Inside an exoskeleton's back pack, four power cables move each time a leg swings, close to two steel laces of 1.2 mm that tighten the waist belt. One piece must keep the laces away from the cables and keep cable movement from pulling on the plugs. It mounts on the flat rear face of the lumbar plate. The laces run straight across, 19 mm behind that face, and need shielding over 170 mm, centred. The cables are 4 mm thick and run fore and aft, 8 and 24 mm either side of the middle and 3 mm above the laces, to sockets 73 mm behind the plate. They arrive with their plugs already on. A resistor on the plate, 50 mm wide and 10 deep, begins 7 mm above the laces. It is dry inside, and 50 sets a year are planned.

Both jobs sit close together, so I make them one sintered PA12 piece, left unpainted.

The laces run through a square bar of 6 × 6 mm, 172 long, with a 3 × 3 mm channel. A channel that long and thin would stay full of powder, so six slots open it from above. The belt's two hinged wings let the laces off up to 2.6 mm in front of the channel's middle, and the channel gives them 0.9 mm of play. Pulled taut, they push the bar's free ends, 53 mm long, up to 1.7 mm forward. At 1,700 MPa and 101 mm⁴ that takes 3 × 1,700 × 101 × 1.7 / 53³ = 6 N, and bends the bar to 9 MPa, which PA12 bears easily.

Two arms reach from the plate to a comb 66 mm wide and 4 thick, whose rear face lies 44 mm behind the plate. That is 29 mm short of the sockets, enough room to handle the plugs. Each cable lies in a 4 mm hole with a 3.2 mm slot open at the top. It is pressed in from above with its plug on, and the slot keeps it there. But a 4 mm hole does not squeeze a 4 mm cable: alone, the comb would hold it sideways only, and a pull along it would reach the plug. I therefore put a 2.5 mm cable tie round each cable, drawn tight against the comb's rear face once the plug is in. A pull from the leg brings the tie to bear on that face and goes no further; a push the other way only seats the plug.

Two feet, 5 mm thick, take an M3 screw each, 31 mm either side of the middle. They hang below the laces and outside the resistor's width, so both stay reachable.

The part in CadQuery (millimetres):

```python
"""Cable comb."""

import cadquery as cq

LUMBAR_X = (104, 110)
PACK_BOARD_Z = 1133
COMB_X, COMB_SCREWS, LACE_X = (150, 154), [(-31, 1138), (31, 1138)], 129
WAIST_LACE_Z = 1147
CLEAR = {2.5: 2.9, 3: 3.4, 4: 4.5, 5: 5.5, 6: 6.6}

POWER_PLUGS = {"Left hip": (-24, 17), "Left knee": (-8, 17), "Right hip": (24, 17), "Right knee": (8, 17), "battery": (52, -10), "link": (-52, 0),
               "Stop button": (28, -4), "Power button": (10, -4), "Charge socket": (-10, -4), "Brake resistor": (-28, -4)}


def make_cable_comb():
    """Shields the waist belt's two laces, and guides the four power cables 29 in front of their sockets.

    It stands in the exoskeleton's frame: x rearward, y across from the middle, z up. The plate's rear face is at x = 110, the laces at z = 1147."""
    seats = [(y, PACK_BOARD_Z + z) for name, (y, z) in POWER_PLUGS.items() if name.endswith(("hip", "knee"))]
    x, z, level = LUMBAR_X[1], WAIST_LACE_Z, seats[0][1]
    thickness = COMB_X[1] - COMB_X[0]
    foot_plane = cq.Workplane("YZ", origin=(x, 0, 0))
    comb_plane = cq.Workplane("YZ", origin=(COMB_X[0], 0, 0))

    part = cq.Workplane("XY", origin=(LACE_X, 0, z)).box(6, 172, 6).edges("|Z").fillet(1)
    for y, up in COMB_SCREWS:
        foot = foot_plane.center(y, (up + z - 1) / 2).rect(8, z - up + 7).extrude(5).edges("|X").fillet(1)
        arm = foot_plane.center(y, z).rect(4, 6).extrude(COMB_X[1] - x)
        part = part.union(foot).union(arm)
    part = part.union(comb_plane.center(0, level).rect(66, 12).extrude(thickness).edges("|X").fillet(2))

    part = part.cut(cq.Workplane("XY", origin=(LACE_X, 0, z)).box(3, 180, 3))
    part = part.cut(
        cq.Workplane("XY", origin=(LACE_X, 0, z))
        .pushPoints([(0, y) for y in (-66, -48, -14, 14, 48, 66)])
        .rect(2, 12)
        .extrude(3)
    )  # these let the powder out
    part = part.cut(foot_plane.pushPoints(COMB_SCREWS).circle(CLEAR[3] / 2).extrude(5))
    part = part.cut(comb_plane.pushPoints(seats).circle(2).extrude(thickness))  # a tie round each cable, against the rear face, takes its pull
    part = part.cut(comb_plane.pushPoints([(y, level + 4) for y, _ in seats]).rect(3.2, 8).extrude(thickness))
    return part


result = make_cable_comb()
```
